A soft silicone finger is held at each end by a rubber flange, and this plate pulls the flange against a rigid seat. z = 0 is the seat's face, with the finger above.

The finger's end is flat at z = 4. From it an oval neck, 8 × 12 mm, goes down 1 mm to a flange of 10 × 14 mm, 2 mm thick. The flange is folded through your part by hand. The seat has an oval spigot of 11.3 × 15.3 mm, 1.4 mm high. Flange and neck are hollow, and an oval plug of 5 × 9 mm rises from the spigot to z = 5 and fills them. The flange should end up squeezed by a fifth, whoever tightens the screws.

Two M1.6 × 10 screws with 4 mm washers stand at y = ±11, on the oval's long axis, driven from the finger's side. The seat's ears below them are 2 mm thick, and the nuts need at least 2 mm of thread. Across the short axis a post leaves you 7.3 mm from the centre. It has to hold 72 kPa, and a lab user will take it apart. Twenty a year.

The squeeze shouldn't depend on the user's hand, so the plate closes face to face on the seat. With 4 mm of height and a 1 mm lip under the finger, the pocket is 3 mm deep. The spigot takes 1.4 mm of it, and the 2 mm flange is left with 1.6 mm.

The pocket is 1.8 mm larger than the neck all round. Squeezed rubber must go somewhere, and the flange then fills about 85% of the room. The hole in the lip has 0.15 mm of play round the neck and a chamfered edge, so that the flange folds through without a cut.

Printed resin gives the oval pocket and lip in one piece, with no tool to pay for at twenty a year. It is printed pocket upward, which keeps support marks off the lip's inner face. The plate is an oval 14 mm wide, cut off at 28 mm. At the screws it drops to ears 2 mm thick, in open notches 4.4 mm wide that keep the washers and screw heads below the finger's end.

The model, in build123d:

```python
"""Clamp plate. Its lip draws the finger's flange against the seat's spigot; the two close face to face, which sets the squeeze."""

from build123d import *

NECK_W = 8
NECK_L = 12
FLANGE_LEAD = 0.5
CLAMP_W, CLAMP_T = 14, 4
CLAMP_L, CLAMP_OVAL, CLAMP_CORNER_R = 28, 33, 2  # an ellipse, cut short at the ears
CLAMP_EDGE_R = 0.8
CLAMP_SCREW_Y = 11  # a PH0 driver passes the finger's side
EAR_T = 2
HEAD_NOTCH_W = 4.4
LIP_T = 1
POCKET_OUT = 1.8  # round the neck; the squeezed flange fills 85% of it
PRINT_PLAY = 0.3
LEAD_IN, JOINT_BREAK = 0.3, 0.2
CLAMP_SCREW = (1.6, 10, 3.2, 1.3)
CLEARANCE = {1.6: 1.8, 2: 2.4, 5: 5.5}
CLAMP_HOLES = [(0, j * CLAMP_SCREW_Y) for j in (-1, 1)]


def neck_outline(out=0):
    """The oval of a connecting end, so much larger all round."""
    with BuildSketch() as oval:
        SlotOverall(NECK_L + 2 * out, NECK_W + 2 * out, rotation=90)
    return oval.sketch


def clamp_outline():
    with BuildSketch() as oval:
        Ellipse(CLAMP_OVAL / 2, CLAMP_W / 2, rotation=90)
        Rectangle(CLAMP_L, CLAMP_L, mode=Mode.INTERSECT)
        fillet(oval.vertices(), CLAMP_CORNER_R)
    return oval.sketch


def clamp_body(thickness, edge_r, notch_w):
    """An oval plate from z = 0 up, with a screw hole in an open notch at each end."""
    with BuildPart() as plate:
        extrude(clamp_outline(), amount=thickness)
        fillet(plate.faces().sort_by(Axis.Z)[-1].edges(), edge_r)
        chamfer(plate.faces().sort_by(Axis.Z)[0].edges(), JOINT_BREAK)
        with Locations(*CLAMP_HOLES):
            Hole(CLEARANCE[CLAMP_SCREW[0]] / 2)
        with BuildSketch(Plane.XY.offset(EAR_T)):
            with PolarLocations(CLAMP_SCREW_Y, 2, start_angle=90):
                Circle(notch_w / 2)
                Rectangle(CLAMP_T, notch_w, align=(Align.MIN, Align.CENTER))
        extrude(amount=thickness, mode=Mode.SUBTRACT)
    return plate.part


with BuildPart() as plate:
    add(clamp_body(CLAMP_T, CLAMP_EDGE_R, HEAD_NOTCH_W))
    extrude(neck_outline(POCKET_OUT), amount=CLAMP_T - LIP_T, mode=Mode.SUBTRACT)
    extrude(neck_outline(PRINT_PLAY / 2), amount=CLAMP_T, mode=Mode.SUBTRACT)
    for side, lead in ((0, LEAD_IN), (-1, FLANGE_LEAD)):
        chamfer(plate.faces().sort_by(Axis.Z)[side].inner_wires().sort_by(SortBy.LENGTH)[-1].edges(), lead)

result = plate.part
```
